The rear part of a helicopter's rotor blade is a light foam core that needs a hard, smooth face above and below; with two blades and 20 machines that makes 80 faces a year. Measured from the mast, the blade's spar runs from 216 to 2,954 mm. Behind the thickest part of the blade the spar has a land 13 mm wide and 0.55 mm deep for this part to be bonded in. From the land's front edge the surface runs straight back for 117.4 mm to the trailing edge, where upper and lower face are glued together. The rotor turns at 614 rpm, in rain and sun. Weight this far behind the spar pulls the blade's balance aft.

Because the surface is straight from the land to the trailing edge, a flat sheet fits it with no forming. It is a plain rectangle, 2,738 x 117.3 mm, cut by laser.

I choose 0.5 mm of 6061-T6. It fills the 0.55 mm land with 0.05 mm left for glue, so the outside stays flush. Spar and foam support the sheet up to 14 mm from the trailing edge, and more thickness would only add weight behind the spar.

Thickness wouldn't help against spinning either, since the sheet's own pull grows with its section. At the root it is 2,700 x 64.3² x (2.95² - 0.22²) / 2, or about 48 MPa. There are no holes for a crack to start from: glue along the land, on the foam and at the trailing edge holds it. A crack can still start at the edges, where the laser leaves remelted metal with fine cracks, so they are sanded smooth along their length. Glue on bare aluminium lets go once water creeps under it, so the glued side is anodised for bonding and primed before the sheet goes on.

The part in FreeCAD (millimetres):

```python
"""Blade skin."""

import math
import FreeCAD as App
import Part
from FreeCAD import Vector

ROTOR_R = 2960
BLADE_X = 216
CHORD = 180
BLADE_SKIN = 0.5


def foil(chord, station, ratio=0.12):
    """Half the thickness of the symmetric section at a share of its chord."""
    return 5 * ratio * chord * (0.2969 * math.sqrt(station) - 0.126 * station - 0.3516 * station ** 2 + 0.2843 * station ** 3 - 0.1015 * station ** 4)


BLADE_LEAD = 0.25 * CHORD
BLADE_END = ROTOR_R - 6
SKIN_FROM = 0.35
GLUE = 0.05
CREST = Vector(BLADE_LEAD - SKIN_FROM * CHORD, foil(CHORD, SKIN_FROM), 0)
TRAILING_EDGE = Vector(BLADE_LEAD - CHORD, BLADE_SKIN + GLUE, 0)
thickness = BLADE_SKIN

y0, y1 = -round((CREST - TRAILING_EDGE).Length, 1), -0.1

result = Part.makeBox(BLADE_END - BLADE_X, y1 - y0, thickness, Vector(BLADE_X, y0, 0))
Part.show(result)
```
